Background: one upright post holds a solar panel above a small toy car, high enough for fingers to lift two battery cells out underneath. Datum: the post's axis at the deck's top face, z up.

- Foot: it passes through a 3 mm deck and into a block beneath, with its end at z = −9.5.
- Head: it enters a second block whose underside is at z = 51, and may go in 6.5 mm. Both blocks are wood and will be drilled to suit the post. Both ends are glued.
- Load: 5 N sideways at the panel, at z = 62, from any direction and up to 50 mm off the axis. The panel itself weighs 23 g.
- Room: the battery holder's side is 8 mm from the axis. The deck's edge is 6.5 mm away on the other side.
- A cable tie holds a bundle of leads against the post at about z = 20.
- Pupils assemble it by hand. 50,000 a year.

Bending at the deck decides the diameter. The push gives 5 N × 62 mm = 310 N·mm there. A 5 mm round section has 12.3 mm³, so the stress is 25 MPa. Bamboo bears roughly 100 MPa along its fibres. A push 50 mm off the axis adds 250 / 24.5 = 10 MPa of twist, which must be tested. At 5 mm it also stays 5.5 mm clear of the battery holder.

Bamboo rod comes round and straight, takes wood glue and costs little. It only needs facing to length. The length follows from the two sockets: 9.5 mm below the deck's top, 51 mm free and 6.5 mm in the upper block make 67 mm.

Both ends have a 0.3 mm chamfer, so that a pupil can start them in a close hole without splitting fibres. The ends are alike, so the mast cannot go in the wrong way up. The cable tie grips the plain round.

The part in CadQuery (millimetres):

```python
"""Mast. The foot's end is z = 0 here, so the deck's top face lies at z = 9.5."""

import cadquery as cq

MAST_D = 5
MAST_L = 67
STICK_CHAMFER = 0.3

result = (
    cq.Workplane("XY")
    .circle(MAST_D / 2)
    .extrude(MAST_L)
    .edges("%CIRCLE")
    .chamfer(STICK_CHAMFER)
)
```
